Under the sliding tube that carries a crawler's front wheels, something must take the push of the track tensioner. The tensioner is a 28 mm tube that presses forward, square on, along a line 41 mm below the slide's flat underside. The push reaches 12.7 kN when a stone jams the track. Beneath, the track rises forward at 25°. Its two rows of guide teeth have their tips 82 mm below the slide's underside at the point of push, with a 40 mm gap between the rows. A kerb can press the track up against whatever hangs there, and it must neither catch nor be cut. Expect mud and gravel. Each chassis uses two, 2,000 a year.

If a kerb lifts the track, this lug has to fit between the guide teeth, so I make it from 25 mm thick bar, which leaves 7.5 mm each side at their tips. The bar is 60 mm wide and stands on edge along the push. At the joint with the slide, 12.7 kN x 41 mm = 521 N m acts on 25 x 60² / 6 = 15,000 mm³, 35 MPa in the bar. Plain S235 is enough and welds easily.

At the back it is sawn 58 mm deep, which covers the push tube's lower edge at 55 mm. From there the underside rises at 25°, parallel to the track, to a depth of 30 mm at the front. A track pressed up against it then meets a long face that it can slide off. That slope is one angled saw cut, and the piece needs no machining. Left sharp, the underside's four edges, the back one at 65°, could cut a track that is pressed against them, so they are ground to a radius of 1.5 mm before the lug is welded on. At the back that takes 2.4 of the 3 mm below the push tube, whose edge stays covered.

CAD program (CadQuery, mm):

```python
"""Slide lug. It hangs from z = 0; its underside slopes like the track below it, which slides off if a kerb presses it in."""

import math
import cadquery as cq

FRAME_Z = 235  # middle of the slide, above the ground
SLIDE_H = 50
ROD_Z = 169
BAR_W, BAR_T = 60, 25  # flat bar of the lug, on edge: it passes between the guide teeth
LUG_PAST = 17
LUG_SKID = 25
LUG_EDGE_R = 1.5  # ground on the underside's four edges, so that they don't cut the track
LUG_REACH = FRAME_Z - SLIDE_H / 2 - ROD_Z
LUG_DEPTHS = LUG_REACH + LUG_PAST, LUG_REACH + LUG_PAST - BAR_W * math.tan(math.radians(LUG_SKID))

lug = (
    cq.Workplane("YZ")
    .polyline([(0, 0), (0, -LUG_DEPTHS[0]), (BAR_W, -LUG_DEPTHS[1]), (BAR_W, 0)])
    .close()
    .extrude(BAR_T / 2, both=True)
    .faces("<Z")
    .edges()
    .fillet(LUG_EDGE_R)
)

result = lug
```
